The gripper's two rails hang from this piece, and a stem clamp stands on top of it. The distance between the rails is set by hand for each part, so they must fix anywhere from 60 to 110 mm between centres, equally about the stem.

Rails: 20 mm wide, side by side, each held by two M4 screws from above with 9 mm washers, into nuts in the rail's top slot.

Clamp, centred on the stem's axis: a 39.5 mm foot with a pilot 17.97 mm across and 1.8 mm long; four M4 screws on a 32 mm circle that reach 6 mm below the foot; a 3 mm pin 12 mm from the axis, midway between two screws. The stem's end stands 2 mm below the foot.

When the fingers grip, each rail is levered outward with 2.3 N m. Low mass matters. Yearly need: 300.

I choose a flat plate with slots, milled from 6061-T6 bar in two set-ups. Its 6 mm thickness is what the clamp's four M4 screws need for thread.

Four slots, 4.2 mm wide, run from 27 to 57 mm either side of the centre, so the rails set from 54 to 114 mm apart. Each rail's two screws are 28 mm apart, which lets friction keep it square. The plate is 126 x 42 mm, enough to carry the washers at the slots' ends.

Two windows, 33 x 15 mm, take out about 15 g. Beside them 42 - 15 - 8.4 = 18.6 mm of width is left, a section modulus of 112 mm³, and 2.3 N m gives 20.5 MPa.

An 18 mm recess, 2 mm deep, centres the clamp and seats the stem. The pin's hole goes right through and has 0.02 mm of play.

The part in build123d (millimetres):

```python
"""Cross plate."""

import math
from build123d import *

pin_d = 3
dowel_play = 0.02
edge_break = 0.4
plate_t, screw_slot = 6, 4.2
cross_l, cross_w, cross_corner, cross_bore = 126, 42, 8, 10
cross_slot_y, cross_slot_from, cross_slot_to = 14, 27, 57
window_from, window_to, window_w, window_corner = 24, 57, 15, 6
clamp_pcd = 32
pilot_d = 18
recess_h = 2
pin_y = 12
foot_turn = 45
LOW = (Align.CENTER, Align.CENTER, Align.MIN)


def ring(pcd, start, count=4):
    """Points on a bolt circle."""
    angles = [math.radians(start + k * 360 / count) for k in range(count)]
    return [(pcd / 2 * math.cos(a), pcd / 2 * math.sin(a)) for a in angles]


def countersink(d):
    """The lead-in at the mouth of a hole that runs down from z = 0."""
    with BuildPart() as cone:
        Cone(d / 2, d / 2 + edge_break, edge_break, align=(Align.CENTER, Align.CENTER, Align.MAX))
    return cone.part


with BuildPart() as plate:
    with BuildSketch():
        RectangleRounded(cross_l, cross_w, cross_corner)
        with GridLocations(cross_slot_from + cross_slot_to, 2 * cross_slot_y, 2, 2):
            SlotCenterToCenter(cross_slot_to - cross_slot_from, screw_slot, mode=Mode.SUBTRACT)
        with GridLocations(window_from + window_to, 0, 2, 1):
            RectangleRounded(window_to - window_from, window_w, window_corner, mode=Mode.SUBTRACT)
    extrude(amount=plate_t)
    faces = plate.faces().sort_by(Axis.Z)
    chamfer(faces[0].outer_wire().edges() + faces[-1].edges(), edge_break)
    Cylinder(cross_bore / 2, plate_t, align=LOW, mode=Mode.SUBTRACT)
    with Locations((0, 0, plate_t)):
        Cylinder(pilot_d / 2, 2 * recess_h, mode=Mode.SUBTRACT)
        add(countersink(pilot_d), mode=Mode.SUBTRACT)
    for d, points in ((4, ring(clamp_pcd, 45 + foot_turn)), (pin_d + dowel_play, ring(2 * pin_y, 90 + foot_turn, 1))):
        with Locations(*((x, y, plate_t) for x, y in points)):
            Cylinder(d / 2, 2 * plate_t, mode=Mode.SUBTRACT)
            add(countersink(d), mode=Mode.SUBTRACT)

result = plate.part
```
